Users pick up our 6 kg bench instrument by the lower edges of its cover, one hand each side. Design the coloured trim that shows them where.

It goes on the cover's side, a flat, upright, powder-coated aluminium face. From the lower edge upward the face is flat for 68 mm, and it is about 250 mm long. The fingers go under the lower edge, so a gloved hand, 110 mm wide, needs 15 mm of bare face above that edge. The trim carries no load but gets rubbed and is wiped with 70% ethanol. It may stand out 4 mm at most. No holes in the cover, and no money for a mould: we need 2,000 a year, two for each instrument.

An arch that stands on the cover's lower edge frames the handhold and leaves the middle free. I make it a band 6 mm wide and 27 mm high. Its legs stand 172 mm apart between centres at the foot and lean inward, which leaves about 165 mm of clear width at the edge, and 21 mm of height, for a 110 mm hand.

With no mould allowed, it is routed from 3 mm ABS sheet, coloured right through so that rubbing doesn't wear the colour off. A laser would melt the edges of ABS and give off hydrogen cyanide. The sheet has an adhesive back, so the cover needs no holes. The 3 mm stays inside the 4 mm allowed.

The two upper corners are rounded to 10 mm on the band's centre line, so neither catches a glove or cloth. The feet are cut off straight, flush with the cover's edge, which as drawn leaves a sharp 58° point on the outer side of each. Those two points can catch, so the outline must be changed to round them to about 1 mm, which the router cuts in the same pass. The arch is symmetrical, so one part serves both sides.

The model, in CadQuery:

```python
"""Side trim."""

import math

import cadquery as cq

TRIM_LONG = 172
TRIM_HIGH = 27
TRIM_RAKE = 17
TRIM_W = 6
TRIM_T = 3
TRIM_R = 10

half, lean = TRIM_LONG / 2, TRIM_RAKE / TRIM_HIGH
side = TRIM_W / 2 * math.hypot(1, lean)  # half the band's width, measured along x


def arch(foot, high, radius):
    """Raked trapezoid standing on the x axis, with its top corners rounded."""
    top = foot - high * lean
    return (
        cq.Workplane("XY")
        .polyline([(-foot, 0), (-top, high), (top, high), (foot, 0)])
        .close()
        .extrude(TRIM_T)
        .edges("|Z")
        .edges(">Y")
        .fillet(radius)
    )


outer = arch(half + side, TRIM_HIGH, TRIM_R + TRIM_W / 2)
inner = arch(half - side, TRIM_HIGH - TRIM_W, TRIM_R - TRIM_W / 2)

result = outer.cut(inner)
```
